A mower's drive wheel is moulded in glass-filled polypropylene around this hub, which joins it to the motor's shaft. Datum: the shaft's axis and its shoulder, outward positive.

- Shaft: 12 mm across with two flats 10 mm apart, which end at 23. The shoulder is 15 mm across.
- Beyond the flats the shaft has an M8 thread. A washer 16 mm across and a lock nut must clamp the hub against the shoulder, metal on metal.
- The plastic boss around the hub is about 27 mm across and should keep at least 2 mm of wall.
- The wheel must neither turn nor creep along the hub.
- 5 N m both ways, and 60 N radially.
- Wet grass and fertiliser.
- 300,000 a year.

Both the hub's outside and its bore are out of round, and 300,000 a year are needed. Pressing and sintering gives both shapes without machining, and stainless powder resists wet grass.

The bore copies the shaft's two flats with 0.03 mm of play a side. The hub is 24 mm long, 1 mm longer than the flats, so the nut clamps the hub and not the end of the flats.

Outside, a hexagon 19 mm across flats and 18 mm long turns the plastic. At 5 N m the plastic sees about 2.5 MPa on average over the loaded halves of the six faces. Had the shaft's flats run directly in plastic, it would be about 15 MPa. The corners are rounded and leave about 2.7 mm of boss around them.

At each end the hexagon steps down to a tapered round of 17.2 mm. Plastic closes over these steps and locks the wheel lengthwise, while the end faces stay bare steel for clamping.

The part in OpenSCAD (millimetres):

```openscad
// Wheel hub. z points outward along the shaft's axis; the shaft's shoulder is at z = -20.

$fn = 96;

HUB_Z = [-20, 4];
// the steel hub that is moulded in: a hexagon with round ends
WHEEL_HUB_FLATS = 19;
WHEEL_HUB_D = 17.2;
WHEEL_HUB_Z = [-18, 0];
WHEEL_HUB_CORNER_R = 1;
WHEEL_HUB_END_DRAFT = 8;
AXLE_D = 12;
AXLE_FLAT = 5;
AXLE_CLEARANCE = 0.03;
eps = 0.01;

// The section of the wheel's shaft.
module two_flats(grow) {
    intersection() {
        circle(d = AXLE_D + 2 * grow);
        square([2 * (AXLE_FLAT + grow), 2 * AXLE_D], center = true);
    }
}

module wheel_hub_hexagon() {
    offset(r = WHEEL_HUB_CORNER_R)
        offset(delta = -WHEEL_HUB_CORNER_R)
            circle(r = WHEEL_HUB_FLATS / 2 / cos(30), $fn = 6);
}

// The steel hub without its bore.
module wheel_hub_form() {
    low = WHEEL_HUB_Z[0];
    high = WHEEL_HUB_Z[1];
    r = WHEEL_HUB_D / 2;

    translate([0, 0, low])
        linear_extrude(height = high - low)
            wheel_hub_hexagon();

    // the round ends, joined through the hexagon
    rotate_extrude()
        polygon([
            [0, HUB_Z[0]],
            [r - (low - HUB_Z[0]) * tan(WHEEL_HUB_END_DRAFT), HUB_Z[0]],
            [r, low],
            [r, high],
            [r - (HUB_Z[1] - high) * tan(WHEEL_HUB_END_DRAFT), HUB_Z[1]],
            [0, HUB_Z[1]]
        ]);
}

module wheel_hub() {
    difference() {
        wheel_hub_form();
        translate([0, 0, HUB_Z[0] - eps])
            linear_extrude(height = HUB_Z[1] - HUB_Z[0] + 2 * eps)
                two_flats(AXLE_CLEARANCE);
    }
}

wheel_hub();
```
